If a robot's lower arm runs past its range, a pin on the shoulder must stop it and spare the shoulder's thread. The pin may be ruined and replaced.

Measured from the machined seat on the iron shoulder:
- The hole is threaded M24 × 1.5, 36 mm deep. The seat is cleared to 33 mm diameter.
- A dog on the arm strikes sideways, from 32 mm above the seat outward. The arm's flat side passes at 50 mm. Its round hub always covers part of the pin, so the arm comes off before a pin is changed.
- The reducer's flange starts 20 mm from the hole's axis and reaches 25 mm above the seat.
- A bought urethane sleeve, 30 mm outside and 17 long, cushions the contact. Its bore is made to suit.
- An overrun at full speed brings about 390 J. Drive and weight together can press with 18 kN.
- It must come out with a hand tool after it has bent.
- Spatter and dust; two per robot, 800 a year.

The pin has to be the weakest link, and tough. I use soft S355, turned from bar and zinc plated; a hardened pin could snap or pass the blow to the thread.

The neck is 21 mm. It turns fully plastic at 21³ / 6 × 345 = 533 N m, as S355 bar over 16 mm thick yields at 345 MPa. The dog bears between 32 and 47 mm above the seat. Its push acts 26 mm from the neck's root fillet if only the dog's edge bears, and 33.5 mm if its whole face does, so the pin bends at 20 or 16 kN. It then needs roughly 19 to 25 mm of travel for 390 J, with the drive cut and its brake holding the weight. If both still press with 18 kN, even the high end of 20.5 kN leaves only 2.5 kN to stop the arm, and 390 J would take 156 mm, which the pin can't give. So the controller must cut the drive and set the brake as soon as the arm leaves its range. The low end is under the 18 kN of drive and weight, so a pin at minimum strength may bend slowly under full drive. That needs a test.

A 30 mm collar spreads the bending onto the seat. The thread's relief, at 21.8 mm, stays thicker than the neck. The pin ends at 47 mm, 3 mm clear of the arm. A 10 mm hexagon socket in its end takes the key, but only while the pin is straight. 390 J bends the neck by 390 / 533 = 0.73 rad, or 42°. The pin then leans out about 30 mm at the height of the reducer's flange, which is 20 mm away, so it can't be turned out whole. With the arm off, saw the neck through just above the collar, drill the stud and turn it out with a screw extractor.

The part in build123d (millimetres):

```python
"""J2 stop pin."""

import math
from collections import namedtuple
from functools import cache
from build123d import *

LEAD = 0.5  # chamfer on the collar's edges
DRILL_POINT = 140
StopPin = namedtuple("StopPin", "stud neck key")
J2_PIN = StopPin(24, 21, 10)
PIN_HIGH = 47
PIN_STUD = 34
PIN_COLLAR = 3
PIN_RELIEF = (3, 2.2)


def top(z, x=0, y=0):
    return Plane((x, y, z), (1, 0, 0), (0, 0, 1))


def polar(r, angle, x=0, y=0):
    return x + r * math.cos(math.radians(angle)), y + r * math.sin(math.radians(angle))


def circle_of(d, count, start=0):
    return [polar(d / 2, start + 360 * k / count) for k in range(count)]


def outline(points):
    """A face through (x, y) corners; a third number rounds that corner."""
    marks = []
    for before, here, after in zip([points[-1], *points], points, [*points[1:], points[0]]):
        p, r = Vector(*here[:2]), here[2] if len(here) > 2 else 0
        a, b = (Vector(*before[:2]) - p).normalized(), (Vector(*after[:2]) - p).normalized()
        half = math.radians(a.get_angle(b)) / 2
        cut = r / math.tan(half) if r else 0
        marks.append((p + a * cut, p + (a + b).normalized() * (r / math.sin(half) - r) if r else None, p + b * cut))
    edges = []
    for (start, middle, end), following in zip(marks, [*marks[1:], marks[0]]):
        if middle is not None:
            edges.append(Edge.make_three_point_arc(start, middle, end))
        if (following[0] - end).length > 1e-6:
            edges.append(Edge.make_line(end, following[0]))
    face = Face(Wire(edges))
    return face if face.normal_at().Z > 0 else Face(Wire([e.reversed() for e in edges[::-1]]))


def hexagon(flats):
    return outline(circle_of(flats / math.cos(math.radians(30)), 6))


def pocket(face, plane, deep):
    extrude(plane * face, deep, dir=-plane.z_dir, mode=Mode.SUBTRACT)


def turned(profile, plane=Plane.XY, mode=Mode.ADD):
    """Revolves (radius, height) corners about the plane's normal."""
    revolve(Plane(plane.origin, plane.x_dir, -plane.y_dir) * outline(profile), Axis(plane.origin, plane.z_dir), mode=mode)


def tube(inner, outer, z0, z1, plane=Plane.XY, mode=Mode.ADD):
    turned([(inner / 2, z0), (outer / 2, z0), (outer / 2, z1), (inner / 2, z1)], plane, mode)


def shank(d, z0, z1, lead0=LEAD, lead1=LEAD):
    """Corners of a turned diameter from z0 to z1, with a chamfer at the ends that have one."""
    r, way = d / 2, math.copysign(1, z1 - z0)
    return [*([(r - lead0, z0), (r, z0 + way * abs(lead0))] if lead0 else [(r, z0)]), *([(r, z1 - way * abs(lead1)), (r - lead1, z1)] if lead1 else [(r, z1)])]


Holes = namedtuple("Holes", "plane points d deep size thread recess", defaults=(0, 0, None))


def spots(holes):
    return [holes.plane.location * Pos(x, y) for x, y in holes.points]


def drill(*patterns):
    for h in patterns:
        r, wide = h.d / 2, h.recess[0] / 2 if h.recess else 0
        profile = [(0, -h.deep - r / math.tan(math.radians(DRILL_POINT / 2))), (r, -h.deep)]
        profile += [(r, -h.thread), (h.size / 2, -h.thread), (h.size / 2, 0)] if h.thread else [(r, 0)]
        profile += [(wide, 0), (wide, h.recess[1]), (0, h.recess[1])] if wide else [(0, 0)]
        tool = Solid.revolve(Plane.XZ * outline(profile), 360, Axis.Z)
        add([place * tool for place in spots(h)], mode=Mode.SUBTRACT)


def pin_profile(p):
    collar = p.stud / 2 + PIN_COLLAR
    return [(0, -PIN_STUD), *shank(p.stud, -PIN_STUD, 0, 1, 0), *shank(2 * collar, 0, PIN_COLLAR), (p.neck / 2, PIN_COLLAR, 3), (p.neck / 2, PIN_HIGH - 1), (p.neck / 2 - 1, PIN_HIGH), (0, PIN_HIGH)]


@cache
def make_stop_pin(p):
    """Of soft steel and struck at its end, so that in an overrun its neck bends and the casting's thread stays whole."""
    with BuildPart() as pin:
        turned(pin_profile(p))
        tube(p.stud - PIN_RELIEF[1], p.stud, -PIN_RELIEF[0], 0, mode=Mode.SUBTRACT)
        drill(Holes(top(PIN_HIGH), [(0, 0)], p.key - 0.1, p.key + 2))
        pocket(hexagon(p.key), top(PIN_HIGH), p.key)
    return pin.part


result = make_stop_pin(J2_PIN)
```
